Top plate of a small diaphragm air pump, leading its air to two hoses. Datum: the joint face, z = 0 at its centre, z outward.
- Chamber plate underneath: 19 x 22 mm. Four 2.2 mm screws at x = ±7, y = ±8.5, with 4.2 mm heads, clamp the stack. Dowel holes of 1.75 mm at x = ±3.6, y = -9.2.
- Rubber flap sheet: 0.1 mm proud of its recess in that plate; this part presses it flat.
- Inlet flap at x = 3, y = 2.5: closes against this part and needs a 1.6 mm port.
- Outlet flap at x = -3: 3 mm wide, from y = -0.5 to 4, lifts into this part.
- Hoses, 4 x 2.5 mm: both leave toward +y, and must hold without clips.
- 8 mL/s of air, up to 20 kPa.
- 30,000 a year.

Hoses that hold without clips need barbs, and a barb this small has a wall of about 0.7 mm. I take acetal for its toughness there and mould the cover in one piece.

The plate is 2 mm thick over the full 19 x 22 mm. Air turns a corner inside it, so the middle is raised to 4.4 mm. Nearer the hoses the raised part narrows from 13 to 9.4 mm, which clears the screw heads by 0.2 mm.

On the joint face, the inlet is a plain 1.6 mm hole in a flat seat. The outlet has a pocket 3 mm deep, 0.6 mm larger than the flap at its sides and tip. Two pins in the mould, drawn toward +y, form the ducts. They widen from 1.0 to 1.3 mm, so the pins come out.

The nipples are 2.7 mm with 3.25 mm barbs, 6 mm apart, enough for two hoses side by side. Two tapered dowels at one end let the plate go on one way only.

CAD program (CadQuery, mm):

```python
"""Port cover."""

import math
import cadquery as cq

DRAFT = 0.6
SCREW_CLEAR = 2.5
NIPPLE_D, BARB_D, BARB_LONG, NIPPLE_BORE, NIPPLE_LONG = 2.7, 3.25, 2.2, 1.3, 5.5  # for hose 4 x 2.5
STACK, SCREW_GRID, DOWELS, DOWEL_D = (19, 22), (14, 17), [(3.6, -9.2), (-3.6, -9.2)], 1.5
COVER_THICK = 2
FLAP_X, FLAP_Y, FLAP_WIDE, FLAP_LONG, FLAP_SLIT, FLAP_PORT, DUCT_Z = 3, 2.5, 3, 3, 0.6, 1.6, 2.2


def post(d, high, taper=DRAFT, foot=(0, 0, 0), along=(0, 0, 1)):
    """A drafted pin, d across at its foot."""
    return cq.Solid.makeCone(
        d / 2, d / 2 - high * math.tan(math.radians(taper)), high, cq.Vector(*foot), cq.Vector(*along)
    )


def pad(long, wide, high, y):
    """A drafted block along z, long x wide at its foot."""
    return cq.Workplane("XY", origin=(0, y, 0)).rect(long, wide).extrude(high, taper=DRAFT)


def nipple(root, sunk):
    """A barbed hose nipple along y, its root sunk into what carries it."""
    r, barb = NIPPLE_D / 2, NIPPLE_LONG - BARB_LONG
    return (
        cq.Workplane("XY", origin=root)
        .polyline([
            (0, -sunk),
            (r + 0.2, -sunk),
            (r, barb),
            (BARB_D / 2, barb),
            (BARB_D / 2, barb + 0.3),
            (r - 0.15, NIPPLE_LONG),
            (0, NIPPLE_LONG),
        ])
        .close()
        .revolve(360, (0, 0, 0), (0, 1, 0))
    )


def duct(root, sunk):
    """A nipple's moulded bore along y, from `sunk` behind its root."""
    x, y, z = root
    return post(NIPPLE_BORE - 0.3, sunk + NIPPLE_LONG, -DRAFT, (x, y - sunk, z), (0, 1, 0))


def stack_plate(thick, hole=SCREW_CLEAR):
    """One layer of the pump's stack."""
    return (
        cq.Workplane("XY")
        .rect(*STACK)
        .extrude(thick)
        .edges("|Z")
        .fillet(2)
        .rarray(*SCREW_GRID, 2, 2)
        .eachpoint(post(hole, thick, -DRAFT), combine="cut")
    )


def dowels():
    """Two pins at one end of the stack, so that its plates go together one way only."""
    return [post(DOWEL_D, 1.5, 3, (x, y, 0), (0, 0, -1)) for x, y in DOWELS]


def flap_room(x, more, high):
    """A flap's outline, `more` larger at its sides and tip."""
    r = FLAP_WIDE / 2 + more
    return (
        cq.Workplane("XY", origin=(x, FLAP_Y, 0))
        .moveTo(-r, -FLAP_LONG)
        .lineTo(r, -FLAP_LONG)
        .lineTo(r, 0)
        .threePointArc((0, r), (-r, 0))
        .close()
        .extrude(high)
    )


def pump_ports():
    """The roots of the suction and the pressure nipple on the port cover."""
    return [(x, STACK[1] / 2, DUCT_Z) for x in (FLAP_X, -FLAP_X)]


def cover_pockets():
    """The inlet flap's seat and the room that the outlet flap lifts into."""
    return [post(FLAP_PORT, 3, foot=(FLAP_X, FLAP_Y, 0)), flap_room(-FLAP_X, FLAP_SLIT, 3)]


def cover_ducts():
    return [duct(port, STACK[1] / 2 - FLAP_Y) for port in pump_ports()]


cover = (
    stack_plate(COVER_THICK)
    .union(pad(13, 8.8, 2 * DUCT_Z, 1.5))
    .union(pad(9.4, 6, 2 * DUCT_Z, STACK[1] / 2 - 3.1))
)
for port in pump_ports():
    cover = cover.union(nipple(port, 1))
for dowel in dowels():
    cover = cover.union(dowel)
for hollow in [*cover_pockets(), *cover_ducts()]:
    cover = cover.cut(hollow)

result = cover
```
